Behind a toy robot's smoked face panel sits a circuit board whose sixteen LEDs form the eyes. This part carries the board in the head and hides all of it but the LEDs, which should also be seen from the side and from above. Datum is the middle of the board's front face. The board is 40.6 x 22 x 1.6 mm, its corners cut off by 4.3 mm of the width and 4.5 mm of the height, with 2.9 mm holes 7.2 mm above and below the middle for 8 mm long, 2.6 mm tapping screws. The LEDs sit in two groups centred 14.5 mm left and right, on a 3 x 3 grid of 4.2 mm pitch without the lower middle one. Two posts in the head, 27 mm either side, end 11.9 mm behind the datum and take screws from behind. The panel's back is about 9 mm ahead at the board's screws, but less than 4 mm at its corners. We need 100,000 a year.

The board should be as near the panel as its corners allow, so the mask in front of it is only 1.2 mm thick. It is moulded in black ABS, which stops stray light and disappears behind the panel. Each LED has its own hole, 2.7 mm at the board and flared to 3.5 mm in front. A deep straight hole would hide the light from the side. In front the outermost holes reach 18.7 + 1.75 = 20.45 mm from the middle. If the plate ended with the board, at 20.3 mm, those of the upper and lower rows, four in all, would break out of its edge: their outer wall would be only 0.25 mm at the board and gone 0.75 mm ahead of it, so it wouldn't mould cleanly and would let light out sideways. The plate is therefore wider than the board and reaches 21 mm to each side. That leaves a wall of 0.55 mm and stays within the head's window, which ends at 21.2 mm.

A plate this thin can't hold a screw. Two bosses therefore stand forward between the eyes, where the panel is farthest away. They are 5.4 mm across and end 7.8 mm ahead of the board. The screws come from behind through the board; 6.4 mm of each goes into a 6.9 mm blind hole.

Two legs, 20.6 mm from the middle on the inside, pass the board's edges and end in 1.6 mm feet on the head's posts. All holes and legs draw along one line.

CAD program (CadQuery, mm):

```python
"""Light mask. It holds the eye board close behind the visor and hides all of it but the LEDs, whose holes flare so that they show from the side and from above.
The origin is the middle of the board's front face; z points forward and y up. EYE_Y and MASK_SEAT are places in the head, where forward is minus."""

import math
import cadquery as cq

DRAFT = 1.0
POST_DRAFT = 0.75
RIB_DRAFT = 0.6
PILOT = 2.15
SCREW_HOLE = 2.9
POST = 5.4
EYE_X = 14.5
EYE_PITCH = 4.2
EYE_Y = -25.5
EYE_DOTS = [(-1, 1), (0, 1), (1, 1), (-1, 0), (0, 0), (1, 0), (-1, -1), (1, -1)]
MASK_OUTLINE = [(16, -11), (21, -6.5), (21, 6.5), (16, 11), (-16, 11), (-21, 6.5), (-21, -6.5), (-16, -11)]  # 0.7 wider than the board at each side, for a wall round the outermost holes
EYE_SCREWS = [(0, -7.2), (0, 7.2)]
MASK_PLATE, MASK_HOLE, MASK_BOSS, MASK_LEG, MASK_FOOT, MASK_SEAT, MASK_SCREW = 1.2, (2.7, 3.5), 7.8, (20.6, 22, 4), 1.6, -13.6, 27


def tan(degrees):
    return math.tan(math.radians(degrees))


def drafted_block(x, y, top, bottom):
    """A block with half sizes x and y at its top, that widens toward its bottom by the draft."""
    grow = (top - bottom) * tan(DRAFT)
    return (
        cq.Workplane("XY", origin=(0, 0, bottom))
        .rect(2 * (x + grow), 2 * (y + grow))
        .extrude(top - bottom, taper=DRAFT)
    )


def pin_hole(depth, d, draft=RIB_DRAFT):
    """A cored hole, here for a tapping screw, d across at its far end. It widens toward its mouth by the draft and has a lead-in there."""
    r = d / 2 + depth * tan(draft)
    return (
        cq.Workplane("XZ")
        .polyline([(0, 0), (r + 0.3, 0), (r, 0.3), (d / 2, depth), (0, depth)])
        .close()
        .revolve(360, (0, 0), (0, 1))
        .val()
    )


def eye_dots():
    """Where the LEDs sit on the eye board."""
    return [(side * EYE_X + column * EYE_PITCH, row * EYE_PITCH) for side in (-1, 1) for column, row in EYE_DOTS]


def mask_room():
    """Between the light mask's legs."""
    return drafted_block(MASK_LEG[0], 15, 0, EYE_Y - MASK_SEAT - MASK_FOOT)


(_, leg, half), seat = MASK_LEG, EYE_Y - MASK_SEAT

legs = drafted_block(leg, half, MASK_PLATE, seat)
feet = (
    cq.Workplane("XY", origin=(0, 0, seat - MASK_FOOT))
    .rect(2 * (MASK_SCREW + 3.4), 2 * (half + 0.4))
    .extrude(MASK_FOOT)
    .edges("|Z")
    .fillet(3)
    .faces(">Z")
    .workplane(origin=(0, 0, seat))
    .pushPoints([(MASK_SCREW, 0), (-MASK_SCREW, 0)])
    .hole(SCREW_HOLE)
)
plate = cq.Workplane("XY").polyline(MASK_OUTLINE).close().extrude(MASK_PLATE).edges("|Z").fillet(2)
posts = (
    cq.Workplane("XY", origin=(0, 0, MASK_PLATE))
    .pushPoints(EYE_SCREWS)
    .circle(POST / 2)
    .extrude(MASK_BOSS - MASK_PLATE, taper=POST_DRAFT)
)
mask = legs.union(feet).cut(mask_room()).union(plate).union(posts)

dot_hole = cq.Solid.makeCone(MASK_HOLE[0] / 2, MASK_HOLE[1] / 2, MASK_PLATE)
dots = cq.Workplane("XY").pushPoints(eye_dots()).eachpoint(lambda loc: dot_hole.moved(loc), combine=False)

pilot = pin_hole(MASK_BOSS - 0.9, PILOT - 0.15)
pilots = cq.Workplane("XY").pushPoints(EYE_SCREWS).eachpoint(lambda loc: pilot.moved(loc), combine=False)

for hole in dots.vals() + pilots.vals():
    mask = mask.cut(cq.Workplane(obj=hole))

result = mask
```
